- The underside of a vacuum's brush housing. It slides over carpet, leaves the brush free, and lifts the housing over door thresholds of 8 mm.
- Datum: the housing's lower edge, 7.5 mm above the floor, and its front face.
- Housing: 430 mm wide and 87 mm deep. Solid ends, 10 mm thick, can take M4 threads from below.
- Roller: 400 mm long, 68 mm across, axis 38 mm behind the front face and 25 mm above the lower edge.
- The housing swings up 8° on a hinge 283 mm behind the front face and 52.5 mm above the lower edge. Fixed parts begin 15 mm ahead of the front face.
- Grit, carpet edges, and hands during cleaning.
- 200 a year.

Carpet and grit would soon score aluminium, so this is 1.5 mm stainless sheet, laser-cut and bent once. Its underside runs 6 mm above the floor.

An 8 mm threshold would strike a flat edge at that height. The front is therefore turned up by 7 mm over a run of 9 mm, about 38°, and its tip stands 13 mm above the floor. A step meets the slope and pushes the housing up. The lip reaches 11 mm ahead of the housing, which still clears the fixed parts as it swings.

The window is 404 × 56 mm. It leaves 2 mm at each end of the roller and about 5 mm ahead and behind, where the bristles pass through the sheet.

Four M4 screws go into the solid ends, so a worn plate is changed from below. Between them the plate bears against the housing's front edge, which keeps the thin strip ahead of the window from bending upward.

Plain screw holes would fail at a threshold: button heads would stand 2.2 mm below the plate, 3.8 mm above the floor, and catch on the step's edge. The holes are therefore countersunk at 90° to 9 mm across, and M4 flat heads (ISO 10642) lie flush in them. These heads are about 2.5 mm deep, more than the sheet, so the designer of the housing's ends is asked to give the threaded holes a countersink 6.5 mm across as well.

Hands reach the window and the lip when the brush is cleaned, and edges left sharp by the laser or square corners on the lip could cut them. All edges are therefore deburred, and the lip's two outer corners are rounded to 4 mm.

CAD program (build123d, mm):

```python
"""Sole plate. z is the height above the floor, and -y points ahead: the housing's lower edge lies at z = 7.5 and its front face at y = -388. All edges are deburred."""

from build123d import *

DOWN = (0, 0, -1)
SIDES = (1, -1)
CLEAR = {3: 3.4, 4: 4.5, 5: 5.5, 6: 6.6}  # clearance holes, ISO 273
ROLLER_L = 400
ROLLER_Y = -350
DECK_Y = (-388, -301)
DECK_Z = (7.5, 78)
DECK_HALF = 215
END_T = 10
SOLE_SCREW_Y = (-381, -313)


def facing(point, way, x_dir=None):
    return Plane(origin=point, x_dir=x_dir, z_dir=way).location


def sketch_plane(axis, start, end):
    """Where a sketch lies that is extruded from start to end. Its coordinates: (y, z) along x, (x, z) along y, (x, y) along z."""
    return {"x": Plane.YZ.offset(start), "y": Plane.XZ.offset(-end), "z": Plane.XY.offset(start)}[axis]


def prism(axis, start, end, corners, radius=0, mode=Mode.ADD):
    with BuildSketch(sketch_plane(axis, start, end)) as outline:
        Polygon(*corners, align=None)
        if radius:
            fillet(outline.vertices(), radius)
    extrude(outline.sketch, end - start, dir=sketch_plane(axis, start, end).z_dir, mode=mode)


def block(xs, ys, zs, radius=0, axis="z", mode=Mode.ADD):
    """A box between these coordinates, its edges along one axis rounded."""
    spans = dict(x=sorted(xs), y=sorted(ys), z=sorted(zs))
    along = spans.pop(axis)
    (a, b), (c, d) = spans.values()
    prism(axis, *along, [(a, c), (b, c), (b, d), (a, d)], radius, mode)


def span(width, middle=0):
    return middle - width / 2, middle + width / 2


def rods(places, d, start, end, mode=Mode.ADD):
    """A cylinder along each place's z."""
    with Locations(*[at * Pos(0, 0, (start + end) / 2) for at in places]):
        Cylinder(d / 2, abs(end - start), mode=mode)


def holes(places, d, depth=14):
    """A hole under each screw's head."""
    rods(places, d, 1, -depth, Mode.SUBTRACT)


def countersinks(places, d):
    """A countersink of 90 degrees for each flat head, d across at the surface."""
    with Locations(*[at * Pos(0, 0, 1) for at in places]):
        Cone(0, d / 2 + 1, d / 2 + 1, align=(Align.CENTER, Align.CENTER, Align.MAX), mode=Mode.SUBTRACT)


def fold(axis, start, end, corners, t, radius=None):
    """Folded sheet. The corners are those of one face; the metal lies to their left."""
    radius, points = radius or t, [Vector(p) for p in corners]
    ways = [(b - a).normalized() for a, b in zip(points, points[1:])]
    lefts = [Vector(-w.Y, w.X) for w in ways]
    others = [p + (m + n) * (t / (1 + m.dot(n))) for p, m, n in zip(points, lefts[:1] + lefts, lefts + lefts[-1:])]
    with BuildSketch() as section:
        Polygon(*[(p.X, p.Y) for p in points + others[::-1]], align=None)
        for k in range(1, len(points) - 1):
            outside, inside = (points[k], others[k]) if ways[k - 1].cross(ways[k]).Z > 0 else (others[k], points[k])
            fillet(section.vertices().sort_by_distance(inside)[0], radius)
            fillet(section.vertices().sort_by_distance(outside)[0], radius + t)
    plane = sketch_plane(axis, start, end)
    extrude(plane * section.sketch, end - start, dir=plane.z_dir)


SOLE_SCREWS = [facing((s * (DECK_HALF - END_T / 2), y, DECK_Z[0] - 1.5), DOWN) for s in SIDES for y in SOLE_SCREW_Y]

(front, rear), low = DECK_Y, DECK_Z[0] - 1.5
with BuildPart() as sole:
    fold("x", -DECK_HALF - 2, DECK_HALF + 2, [(front - 11, low + 7), (front - 2, low), (rear - 1, low)], 1.5)
    fillet(sole.faces().sort_by(Axis.Y)[0].edges().sort_by(SortBy.LENGTH)[:2], 4)  # the lip's outer corners
    block(span(ROLLER_L + 4), span(56, ROLLER_Y), span(10, low), 4, mode=Mode.SUBTRACT)
    holes(SOLE_SCREWS, CLEAR[4])
    countersinks(SOLE_SCREWS, 9)  # M4 flat heads lie flush, and pass thresholds

result = sole.part
```
